Two M6 bolts from below fix the front of a rotor boom to a drone's wing; they need a fitting on the wing's main spar, 120 a year. In wing coordinates (x aft, z up) the spar is a 50 mm tube at x = 25, z = 10, and must not be drilled. The bolts stand at x = -16, 20 mm apart along the span, and 12 mm spacers press on the fitting's underside. The skins' inner faces are at about z = -20 below, and above at z = 37 for x = -24, rising to 42 at the spar. A connector's flange ends at x = -25.5, and a rib stands 18 mm inboard of the bolts' midpoint. If one rotor stops, the pair is pushed up with 2.6 kN or pulled down with 1.6 kN.

With no holes allowed in the spar, the fitting is a bonded sleeve with a solid nose for the threads. Its profile is the same all along the span, so it is milled and bored from one 6061 block.

The bore is 50.4 mm, for a 0.2 mm glue line. The block is 36 mm wide, so one end face lies on the rib and can be bonded to it. The bolts stand 41 mm before the spar's axis, so 2.6 kN twists the sleeve with 107 N m; over 5,650 mm² at 25 mm radius that is about 0.75 MPa in the glue.

The nose reaches x = -24. Each M6 thread is 16 mm deep, and a bolt pulls at 0.8 kN, or 40 MPa. Round the tube the walls are thin: 1.8 mm below and 2.8 mm above. The upper corners are cut off by 12 mm; the front one would otherwise touch the skin.

CAD program (CadQuery, mm):

```python
"""Front wing hardpoint."""

import cadquery as cq

PORT, STARBOARD = SIDES = (-1, 1)
TUBE_BOND = 0.2  # the bond line on drawn tube, which keeps its own tolerance
PITCH = {3: 0.5, 4: 0.7, 5: 0.8, 6: 1, 8: 1.25, 10: 1.5}
SPAR_X, SPAR_Z = 25, 10
MAIN_SPAR_D = 50
BOOM_BOLT_X = -16
BOOM_BOLT_Y = 10
HARDPOINT_WIDTH = 36
HARDPOINT_TAP = (16, 20)
WING_HARDPOINT = (-24, 54, -17, 38)


def turned(*outline):
    """A piece of revolution about z, from its corners (diameter, z)."""
    return (
        cq.Workplane("XZ")
        .polyline([(d / 2, z) for d, z in outline])
        .close()
        .revolve(360, (0, 0), (0, 1))
    )


def tapped(d, thread, drilled):
    """A blind tapped hole below z = 0, with the drill's point."""
    core = d - PITCH[d]
    return turned((0, 0), (d, 0), (d, -thread), (core, -thread), (core, -drilled), (0, -drilled - 0.3 * core))


front, rear, bottom, top = WING_HARDPOINT
clamp = (
    cq.Workplane("XZ")
    .polyline([(front, bottom), (rear, bottom), (rear, top), (front, top)])
    .close()
    .moveTo(SPAR_X, SPAR_Z)
    .circle(MAIN_SPAR_D / 2 + TUBE_BOND)
    .extrude(HARDPOINT_WIDTH / 2, both=True)
    .edges("|Y and >Z")
    .chamfer(12)
    .edges("%CIRCLE")
    .chamfer(0.5)
)

# the boom bolts come up from below
bolt_hole = tapped(6, *HARDPOINT_TAP).rotate((0, 0, 0), (1, 0, 0), 180)
for side in SIDES:
    clamp = clamp.cut(bolt_hole.translate((BOOM_BOLT_X, side * BOOM_BOLT_Y, bottom)))

result = clamp
```
